In a toy that folds from car to robot, this pin joins chest to torso, and the chest turns 122.5 degrees about it at every change. Measured from the middle plane, the torso has an ear from 4 to 8 mm on each side, and the chest a cheek from 8.1 to 12.1 mm; all four are plastic, and their bores will be made to suit the pin. A sliding piece passes 2.5 mm above the axis. If a child blocks the mechanism, the joint carries up to 115 N across the pin. It must not work its way out. Yearly need: 50,000.

In a jam each side carries 58 N, passed from the middle of an ear to the middle of a cheek, 4.1 mm apart. That bends the pin with 238 N mm. At 3 mm diameter the stress is 238 / 2.65 = 90 MPa, easy for low-carbon steel. A 2 mm pin would see 300 MPa, with little left for knocks. At 3 mm it still passes 1 mm below the sliding piece.

I make it one plain pin right through, 24 mm long. It fills both cheeks and ends 0.1 mm inside their outer faces. Two short pins would each hang from one cheek.

It is cut from wire, and its ends are coined to a 0.3 mm chamfer, so that it finds four bores in a row without shaving them. The end that goes in last is knurled to grip its cheek, and the pin turns freely in the ears. Nickel plating keeps it from rusting.

The part in CadQuery (millimetres):

```python
"""Neck pin, drawn along z from one end, so that the toy's middle plane lies at z = 12. The knurl isn't drawn."""

import cadquery as cq

POST = 3
NECK_PIN = 24

d = POST
length = NECK_PIN

pin = cq.Workplane("XY").circle(d / 2).extrude(length).faces("<Z or >Z").chamfer(0.1 * d)

result = pin
```
